Two horizontal decks of a small robot are held 25 mm apart by standoffs. Between them this part stands upright and carries one wheel drive.

Datum: the middle of the bay's height, on the part's own centreline. The drive's flat face lies against it, with two M3 screws 8.75 mm above and below the datum. The wheel shaft is 20.5 mm ahead at mid-height. Both decks are 1.52 mm thick and have two slots each, 5.15 × 1.67 mm, centred 5 mm ahead of and behind the datum. Nothing may stand beyond the decks' outer faces.

The wheel brings 65 N mm of stall torque and up to 2.4 N of floor load, 27 mm out from the drive's flat face. The drive must not rattle. It has to go in from above, before the upper deck is lowered on. Quantity: 3,000 a year.

A flat plate is enough, laser-cut from the decks' own 1.52 mm aluminium, with no bends and no tool.

Two tabs at each end, 5 mm wide, stand in the slots and locate the drive. They end 0.12 mm inside the decks' outer faces, and 0.4 mm chamfers help the upper deck find them. Between the tabs a 5 mm shoulder bears on each deck. The shoulders are 25.08 mm apart in a 25 mm bay, so the decks spring slightly and pinch the plate. That is meant to take out the rattle which the slots' 0.15 mm of play would allow. The pinch is small beside the spread of laser cutting, so this height must be measured on each batch, and the standoffs' length with it: a plate no taller than its standoffs will rattle. As drawn, the plate does not surely meet that need: with 0.1 mm either way on the plate and as much on the standoffs, the 0.08 mm can turn into a gap of 0.12 mm. The shoulders must be drawn 25.3 mm apart, `PLATE_PINCH` = 0.15. That leaves 0.1 mm of pinch at worst, and at most each deck springs 0.25 mm.

Stall torque and floor load add up to 65 + 2.4 × 20.5 = 114 N mm, or 6.5 N at each screw. The wheel's overhang adds 2.4 × 27/17.5 = 3.7 N of pull on one of them. The 3.2 mm holes keep 2.2 mm of metal towards the shoulders.

The model, in CadQuery:

```python
"""Motor plate, drawn lying flat: x points ahead, y up, and the drive's flat face lies on z = SHEET."""

import cadquery as cq

SHEET = 1.52
HOLE_M3 = 3.2
LOWER_BAY = 25
PLATE_W = 15
PLATE_TAB = 5
PLATE_TAB_H = 1.4
TAB_CHAMFER = 0.4
PLATE_PINCH = 0.04  # each shoulder stands proud of the standoffs, so that the decks spring on it
MOUNT_PITCH = 17.5

tip, shoulder = LOWER_BAY / 2 + PLATE_TAB_H, LOWER_BAY / 2 + PLATE_PINCH
plate = (
    cq.Workplane("XY")
    .rect(PLATE_W, 2 * tip)
    .extrude(SHEET)
    # the shoulders between the tabs bear on the decks
    .faces(">Z")
    .workplane(origin=(0, 0, 0))
    .rarray(1, 2 * tip, 1, 2)
    .rect(PLATE_W - 2 * PLATE_TAB, 2 * (tip - shoulder))
    .cutThruAll()
    .faces(">Y or <Y")
    .edges("|Z")
    .chamfer(TAB_CHAMFER)
    .faces(">Z")
    .workplane(origin=(0, 0, 0))
    .rarray(1, MOUNT_PITCH, 1, 2)
    .hole(HOLE_M3)
)

result = plate
```
